- A side panel of a camping stove: upright it keeps wind off the flames, let down it is a shelf, and folded inward it packs over the grate.
- Datum: its hinge line, level, running front to back; y is positive to the rear.
- Hinges: two sleeves, 10 mm in diameter and 30 long, centred at y = -81 and +113. They must turn with the panel.
- Let down, it rests on two 8 mm screw heads at y = -81 and +105, their faces 15.3 mm outward and their centres 20.5 mm below the line, within 10 degrees of level.
- Folded, it lies on a grate whose top is 20.6 mm above the line. The cooktop, which it must not touch, is 7.9 mm below the line.
- Upright, it locks to a T-shaped catch on the lid, which points forward at y = 169, 147 mm up and 9 mm outward of the line. The catch is 1 mm thick; its head is 12 mm tall and its neck 5.
- Shelf load: 30 N at the outer edge.
- Beside flames; wiped clean. 60,000 a year.

One pressing of 1 mm stainless 430 stands the heat and wipes clean. The shelf is 284 mm from front to rear and reaches 162 mm from the hinge line.

Its plate lies 26 mm below that line. Turned over, it is then 26 mm above and clears the 20.6 mm grate until its far edge comes down on the wires. The wall between plate and hinge does two more jobs: it rests on the screw heads with the shelf rising 8.5 degrees outward, and keeps plates from sliding to the flames. A second wall at the rear stiffens the shelf and partly closes the corner to the lid when upright. Folded, the panel lies 1.9 degrees past level, and this wall's free edge dips at its far end to 156 x sin 1.9° + 2 = 7.2 mm below the line. That clears the cooktop by only 0.7 mm, which is still to be checked on the first stoves.

That rear wall has the keyhole. The 12 mm head passes its 16 mm opening; then the panel leans out a few degrees and the neck slips into a 7 mm slot.

Two 29 mm tabs curl 245 degrees round the sleeves. They are the most stressed place, at an estimated 150 MPa still to be tested. The front outer corner is rounded, and the plate has two 6 mm holes. A hand takes hold at the rear wall's top corner, at the shelf's outer end, where 1 mm sheet would otherwise end in a sharp point: the corner is rounded to 3 mm, and the panel's free edges are deburred.

The model, in CadQuery:

```python
"""Right panel, drawn with its plate level: x runs outward from the hinge line, y to the rear, z up. Let down on the stove, it is turned up 8.5 degrees about that line."""

from math import cos, radians, sin
import cadquery as cq

PANEL_T = 1
PIVOT_Y = (-81, 113)
PANEL_L, PANEL_FRONT, PANEL_REAR, PANEL_R, PANEL_DROP, PANEL_TOP = 162, -115, 169, 30, 26, 2
PANEL_CORNER, PANEL_HOLES, PANEL_HOLE_D, KEY_X, KEY_Z = 48, [(60, 12), (27, -85)], 6, 147, -12
KNUCKLE_L = 29
KNUCKLE_WRAP = 245
SLEEVE_D = 10
PANEL_WALL = 12.5


KEYHOLE = [(KEY_X + x, KEY_Z + z, r) for x, z, r in ((-8, -4, 2), (8, -4, 2), (8, 3, 2), (3.5, 3, 1), (3.5, 9, 2), (-3.5, 9, 2), (-3.5, 3, 1), (-8, 3, 2))]


def polar(r, angle, x=0, z=0):
    """The point at radius r and angle (degrees) about (x, z)."""
    return x + r * cos(radians(angle)), z + r * sin(radians(angle))


def knuckle(y, wrap):
    """A panel's hinge tab, centred on y and curled by wrap degrees round its sleeve."""
    r, bend = SLEEVE_D / 2, SLEEVE_D / 2 - PANEL_TOP
    x = PANEL_WALL - bend
    outer, outer_bend = r + PANEL_T, bend + PANEL_T
    return (
        cq.Workplane("XZ", origin=(0, y, 0))
        .moveTo(PANEL_WALL, PANEL_TOP)
        .threePointArc(polar(bend, 45, x, PANEL_TOP), (x, r))
        .lineTo(0, r)
        .threePointArc(polar(r, 90 + wrap / 2), polar(r, 90 + wrap))
        .lineTo(*polar(outer, 90 + wrap))
        .threePointArc(polar(outer, 90 + wrap / 2), (0, outer))
        .lineTo(x, outer)
        .threePointArc(polar(outer_bend, 45, x, PANEL_TOP), (PANEL_WALL + PANEL_T, PANEL_TOP))
        .close()
        .extrude(KNUCKLE_L / 2, both=True)
    )


def panel_pan():
    """The pan of which a wind panel is the rear inner corner."""
    w, d = 2 * PANEL_L + 60, 2 * (PANEL_REAR - PANEL_FRONT) + 60
    return (
        cq.Workplane("XY", origin=(PANEL_WALL + w / 2, PANEL_REAR - d / 2, -PANEL_DROP - PANEL_T))
        .box(w, d, PANEL_DROP + PANEL_T + PANEL_TOP, centered=(True, True, False))
        .edges("|Z").fillet(PANEL_R)
        .faces("<Z").edges().fillet(4)
        .faces(">Z").shell(-PANEL_T)
    )


front = PIVOT_Y[0] - KNUCKLE_L / 2

outline = (
    cq.Workplane("XY", origin=(0, PANEL_FRONT, 0))
    .rect(PANEL_L, PANEL_REAR + 1 - PANEL_FRONT, centered=False)
    .extrude(50, both=True)
    .edges("|Z and >X and <Y").fillet(PANEL_CORNER)
)
holes = cq.Workplane("XY").pushPoints(PANEL_HOLES).circle(PANEL_HOLE_D / 2).extrude(50, both=True)
panel = panel_pan().intersect(outline).cut(holes)

# the inner wall runs out toward the front
panel = panel.cut(
    cq.Workplane("YZ")
    .polyline([(front - 2, PANEL_TOP), (PANEL_FRONT, PANEL_TOP), (PANEL_FRONT, 5 - PANEL_DROP)])
    .close()
    .extrude(PANEL_WALL + 2)
)

rear = cq.Workplane("XZ", origin=(0, PANEL_REAR, 0))
keyhole = rear.polyline([(x, z) for x, z, r in KEYHOLE]).close().extrude(2, both=True)
for x, z, r in KEYHOLE:
    keyhole = keyhole.edges(cq.selectors.NearestToPointSelector((x, PANEL_REAR, z))).fillet(r)
rear_end = (
    rear.polyline([(PANEL_L, 5 - PANEL_DROP), (PANEL_L, PANEL_TOP), (PANEL_L - 3, PANEL_TOP)])
    .close()
    .extrude(2, both=True)
)
panel = panel.cut(keyhole).cut(rear_end)

# a hand takes hold at the rear wall's top corner; all free edges are deburred
grip_corner = (PANEL_L - 3, PANEL_REAR - PANEL_T / 2, PANEL_TOP)
panel = panel.edges(cq.selectors.NearestToPointSelector(grip_corner)).fillet(3)

for y in PIVOT_Y:
    panel = panel.union(knuckle(y, KNUCKLE_WRAP))

result = panel
```
